I need a stand for the terminal board on top of a 150 kVA alternator. Coordinates in mm: x from the flywheel housing's face, y to the far side, z above the shaft.

The steel frame's top is flat at z 221, from y -97 to 97. Four 70 mm² leads rise through its window, x 598 to 688, y -80 to 34.

The board covers x 335 to 640, y -80 to 36, underside at z 275. Its M8 bolts are at x 349 and 626, y -64 and 20. Studs stand at x 390, 445, 500 and 555, y -22. Lugs reaching 44 mm hang beneath, the last pointing straight back. Thin exciter wires come up at (670, 18) through a grommet for a 16 mm hole.

All this stands in a cabinet opening, x 327 to 698, y -102 to 65, and may shift 5 mm along and 9 across.

The bare alternator, about 500 kg, is lifted here by two shackles. 300 a year.

An upside-down channel does all the jobs: its top carries the board, its legs stand on the frame, and the leads run forward inside it. I cut it by laser from 4.76 mm S235, fold it twice, cut the window in its top and weld it on.

It is 355 mm long and 136 mm wide, so it covers the frame's window and still leaves 8 mm at each end of the cabinet's opening and 12 mm or more at the sides. The alternator's shake can't close those gaps.

A window of 249 x 100 mm in the top keeps steel away from studs and lugs. At the rear a narrower bay lengthens it by 25 mm, where the last lead bends down. Full width there would cut into the metal round the rear bolts. The laser cuts window and bay last, in the folded channel. The window's long edges lie 18 mm from the legs' outer faces, and the 40 mm die for these bends needs about 28 mm to rest on. Cut first, the edges would sink into the die and the legs would come out crooked.

The M8 threads are cut in the sheet itself, nearly four turns, as nuts under the board would be out of reach.

Each leg has a 20 mm shackle hole with 23.7 mm of metal above. At 2.45 kN a side, shear is 2,450 / (2 x 23.7 x 4.76) = 11 MPa. The holes lie ahead of the centre of mass, so the alternator hangs with its rear end low.

With the board on, no shackle can stand upright in these holes: its inner arm would have to pass up through the saddle's top and the board. So the alternator is lifted by an 18 mm steel bar, 205 mm long, that goes through both legs, under the lugs, with a 32 mm collar on each end. The two shackles hold it outside the legs. They are 1-tonne bow shackles, whose 10 mm bows pass beneath the bar, where 12 mm is free above the frame. One collar is welded on and the other pinned, so that the bar can be drawn out before the cabinet goes on. It stays with the workshop's lifting gear. With the pull 20 mm out from the leg, the bar bends at 2,450 x 20 / (π x 18³ / 32) = 86 MPa, which plain S355 bears four times over.

The part in build123d (millimetres):

```python
"""Terminal saddle."""

import math
from build123d import *

BEND_R = {0.25: 0.3, 1.52: 2, 1.9: 2, 2.66: 3, 3.04: 4, 4.76: 6, 6.35: 8, 9.53: 12}  # inside bend radius for each gauge
SIDES = (-1, 1)  # near, far
WRAPPER_T = 4.76
FACETS = [(20, 247), (55, 234), (90, 216.5), (125, 234), (160, 247)]  # inside of half the frame: direction, distance from the shaft
SADDLE_X, SADDLE_Y, SADDLE_TOP, SADDLE_T = (335, 690), (-90, 46), 275, 4.76
TERMINAL_X = (SADDLE_X[0], 640)
TERMINAL_Y = sum(SADDLE_Y) / 2
TERMINAL_BOLTS = [(x, TERMINAL_Y + s * 42) for x in (TERMINAL_X[0] + 14, TERMINAL_X[1] - 14) for s in SIDES]
FIELD_GROMMET = (670, 18)
GROMMET_HOLE = 16
ADD = Mode.ADD
CUT = Mode.SUBTRACT
WAYS = {"x": (1, 0, 0), "y": (0, 1, 0), "z": (0, 0, 1), "-x": (-1, 0, 0), "-y": (0, -1, 0), "-z": (0, 0, -1)}
CENTRE = [(0, 0)]


def spot(axis, level, u, v):
    return Vector({"x": (level, u, v), "y": (u, level, v), "z": (u, v, level)}[axis[-1]])


def rect(u0, u1, v0, v1, radius=0):
    return [(u0, v0, radius), (u1, v0, radius), (u1, v1, radius), (u0, v1, radius)]


def pad(centre, width, height, radius=0):
    return rect(centre[0] - width / 2, centre[0] + width / 2, centre[1] - height / 2, centre[1] + height / 2, radius)


def track(points, radii, closed=False):
    """Straight runs through points, joined by arcs."""
    stations = []
    for k, (point, radius) in enumerate(zip(points, radii)):
        if radius:
            back, ahead = (points[k - 1] - point).normalized(), (points[(k + 1) % len(points)] - point).normalized()
            half = math.radians(back.get_angle(ahead)) / 2
            reach, rise = radius / math.tan(half), radius / math.sin(half) - radius
            stations.append([point + back * reach, point + (back + ahead).normalized() * rise, point + ahead * reach])
        else:
            stations.append([point])
    edges = []
    for k, station in enumerate(stations):
        if len(station) == 3:
            edges.append(Edge.make_three_point_arc(*station))
        start = stations[(k + 1) % len(stations)][0]
        if (closed or k < len(stations) - 1) and (start - station[-1]).length > 1e-6:
            edges.append(Edge.make_line(station[-1], start))
    return Wire(edges)


def sketch(axis, level, corners):
    """A face across an axis; a third number rounds that corner."""
    return Face(track([spot(axis, level, *c[:2]) for c in corners], [sum(c[2:]) for c in corners], closed=True))


def prism(axis, start, end, *outlines, mode=ADD):
    extrude([sketch(axis, min(start, end), corners) for corners in outlines], abs(end - start), dir=WAYS[axis], mode=mode)


def rounds(axis, start, end, diameter, spots=CENTRE, mode=ADD):
    discs = [Face(Wire.make_circle(diameter / 2, Plane(spot(axis, min(start, end), u, v), z_dir=WAYS[axis]))) for u, v in spots]
    extrude(discs, abs(end - start), dir=WAYS[axis], mode=mode)


def holes(axis, start, end, diameter, spots=CENTRE):
    rounds(axis, start, end, diameter, spots, CUT)


def bent(line, thickness, side=1):
    """Section of folded sheet. The metal lies left of the line, or right of it with side = -1."""
    points, inner = [Vector(*p) for p in line], BEND_R[thickness]
    ways = [(b - a).normalized() for a, b in zip(points, points[1:])]
    face, back = [], []
    for point, a, b in zip(points, ways[:1] + ways, ways + ways[-1:]):
        turn = side * a.cross(b).Z
        across = point + Vector(-a.Y - b.Y, a.X + b.X) * (side * thickness / (1 + a.dot(b)))
        radii = (0, 0) if abs(turn) < 1e-9 else (inner + thickness, inner) if turn > 0 else (inner, inner + thickness)
        face.append((point.X, point.Y, radii[0]))
        back.append((across.X, across.Y, radii[1]))
    return face + back[::-1]


def folded(axis, start, end, line, thickness, side=1):
    prism(axis, start, end, bent(line, thickness, side))


(near, far), seat = SADDLE_Y, FACETS[2][1] + WRAPPER_T
with BuildPart() as saddle:
    folded("x", *SADDLE_X, [(far, seat), (far, SADDLE_TOP), (near, SADDLE_TOP), (near, seat)], SADDLE_T)
    prism("z", seat, SADDLE_TOP, rect(TERMINAL_X[0] + 28, TERMINAL_X[1] - 28, near + 18, far - 18, 10), mode=CUT)
    prism("z", seat, SADDLE_TOP, pad((TERMINAL_X[1] - 28, TERMINAL_Y), 50, 44, 10), mode=CUT)
    holes("z", seat, SADDLE_TOP, GROMMET_HOLE, [FIELD_GROMMET])
    holes("z", seat, SADDLE_TOP, 8, TERMINAL_BOLTS)  # tapped M8
    holes("y", near, far, 20, [(SADDLE_X[0] + 40, seat + 20)])  # for the bar that the shackles hold

result = saddle.part
```
